Inside a toy quadcopter, an 8 g pouch cell 8.5 mm thick must be held against the belly's floor through falls of 1.5 m, yet be free to swell by a tenth of its thickness as it ages. Three of these pieces fill the 2.8 mm between the cell and the control board, between connectors and leads that leave 4.1 x 9.9 mm free at the tightest place; they have to stay where they are put while the body is open. That makes 300,000 a year.

Swelling takes up to 0.85 mm of the 2.8 mm gap, so the pad has to press now and still give later. That calls for soft foam. It is 3.8 mm thick when free, so closing the body squeezes it by 1.0 mm, about a quarter, and a fully swollen cell by another 0.85 mm.

A pad of 4 x 9 mm uses nearly all the free width between the connectors and the leads. One size serves all three places, so one steel-rule die cuts them from strip. Both faces are self-adhesive, which holds the pad to the board and the cell to the pad before the body is closed. The corners are rounded to 1 mm.

The part in build123d (millimetres):

```python
"""Cell pad."""

from build123d import *

PAD_SIZE, PAD_CORNER = (4, 9, 3.8), 1  # squeezed by a quarter between board and cell


def foam(length, width, thickness):
    with BuildPart() as pad:
        with BuildSketch():
            RectangleRounded(length, width, PAD_CORNER)
        extrude(amount=thickness)
    return pad.part


result = foam(*PAD_SIZE)
```
